- End piece of a long hollow drive shaft in a machine bridge. It joins the tube to a bearing and a belt pulley.
- Datum: z = 0 at the inner face of the bridge's end plate, positive outward. The plate is 15.9 mm thick with a 35 mm hole.
- Tube: plain steel, 50 mm outside, 2 mm wall, its end at z = -46. Joined for good and running true.
- Bearing: 20 x 42 x 12 mm, from z = -11 to 1. Its outer ring may slide.
- Pulley: bore 19 mm, from z = 19 to 53, with a 6 x 6 x 22 mm key centred at z = 33.
- Torque: 9.6 N m rated, 28.5 N m peak. Belt load on the shaft: up to 1,120 N at z = 31.
- Indoors, enclosed. 60 a year.

The stub must be joined to a thin steel tube for good, so it is turned from S235, which welds without preheating. A 45.9 mm plug, 24 mm long, centres it in the tube's 46 mm bore. A 6 mm collar of the tube's own diameter butts against the tube's end and gives the weld an even edge.

From there the shaft steps down outward: 24 mm as a shoulder for the bearing, 20.012 mm for a tight inner ring, and 18.98 mm for the pulley. The bearing slides freely over the pulley's seat before it reaches its own.

The belt bends the stub most in the middle of the bearing, at z = -5: 1,120 N x 36 mm / 785 mm³ = 51 N/mm², which mild steel carries easily. The key seat is milled 3.5 mm deep. The piece is turned from both ends.

CAD program (OpenSCAD, mm):

```openscad
// Rear stub.

$fn = 96;

PILOT = [47, 2.5];
HUB_BORE = 19;
KEY = [6, 6, 22];
CROSS_TUBE = [50, 2];
FLOAT = 1.5;
CROSS_PULLEY = [40, 8, 20];
INNER_BELT = 19;

BEARING_6004 = [20, 42, 12, 27];
BEARING_BACK = BEARING_6004[2] - PILOT[1];

function pulley_length(pulley) = pulley[2] + 14;

INNER_END = INNER_BELT + pulley_length(CROSS_PULLEY);
REAR_KEYS = [INNER_BELT + 14];
STUB_COLLAR = [-40, -46];
STUB_PLUG = [CROSS_TUBE[0] - 2 * CROSS_TUBE[1] - 0.1, -70];

// A round piece about Z, from [diameter, z] corners of half its section.
module turned(steps) {
    rotate_extrude()
        polygon([for (s = steps) [s[0] / 2, s[1]]]);
}

// A shaft's end from its tip inward: hub seat, bearing seat, shoulder.
function journal(shoulder, end) =
    let (hub = HUB_BORE - 0.02, seat = BEARING_6004[0] + 0.012)
    [
        [hub - 1.6, end],
        [hub, end - 0.8],
        [hub, shoulder + 14],
        [seat, shoulder + 12.5],
        [seat, shoulder],
        [24, shoulder]
    ];

// Cutters for key seats on the +x side of the shaft.
module keyways(places) {
    for (z = places)
        translate([HUB_BORE / 2 - 3.5, 0, z])
            rotate([90, 0, 90])
                linear_extrude(KEY[1])
                    hull()
                        for (side = [-1, 1])
                            translate([0, side * (KEY[2] - KEY[0]) / 2])
                                circle(d = KEY[0]);
}

module rear_stub(end, play) {
    difference() {
        turned(concat(
            [[0, end]],
            journal(-BEARING_BACK - play, end),
            [
                [24, STUB_COLLAR[0]],
                [CROSS_TUBE[0], STUB_COLLAR[0]],
                [CROSS_TUBE[0], STUB_COLLAR[1]],
                [STUB_PLUG[0], STUB_COLLAR[1]],
                [STUB_PLUG[0], STUB_PLUG[1] + 1],
                [STUB_PLUG[0] - 2, STUB_PLUG[1]],
                [0, STUB_PLUG[1]]
            ]
        ));
        keyways(REAR_KEYS);
    }
}

rear_stub(INNER_END, FLOAT);
```
